An underwater work lamp of about 0.6 kg needs a place to stand on a crawler's front. Below it are two upright steel bracket plates, each 8 mm thick, with a 36 mm gap between them. Their level top edges run 97 mm forward from the body's wall, and the lamp's axis should be 63 mm from that wall, midway between the plates.

The lamp has a hexagonal foot, 19 mm across flats, and an M8 stud 22 mm long under it. A washer of 1.6 mm and a lock nut about 9 mm high go on from below. The lamp is aimed by turning it before the nut is tightened. It will be knocked, and it works in sludge. Two per crawler, 120 a year.

The seat only has to bridge a 36 mm gap and give the lamp's foot a flat face, so it is a small laser-cut plate of S235 with one hole.

It is 52 mm wide, flush with the outsides of the two bracket plates, and is welded along both. Along the brackets it measures 50 mm. The stud sets the upper limit of thickness: 22 mm less washer and nut leaves about 11 mm. At 8 mm the lock nut is fully engaged, and the plate is as thick as the brackets that it is welded to.

The central hole is 9 mm, so the lamp can be turned to its aim and then clamped. Corners are rounded to 3 mm. Paint follows after welding.

The part in CadQuery (millimetres):

```python
"""Lamp seat."""

import cadquery as cq

CLEAR = {3: 3.2, 4: 4.5, 5: 5.5, 6: 6.6, 8: 9, 10: 11, 12: 13.5, 16: 17.5}
LAMP_SEAT = (52, 50, 8)
size = LAMP_SEAT
holes = [(0, 0)]
d = CLEAR[8]
corner = 3

result = (
    cq.Workplane("XY")
    .box(*size, centered=(True, True, False))
    .edges("|Z")
    .fillet(corner)
    .faces(">Z")
    .workplane(origin=(0, 0, size[2]))
    .pushPoints(holes)
    .hole(d)
)
```
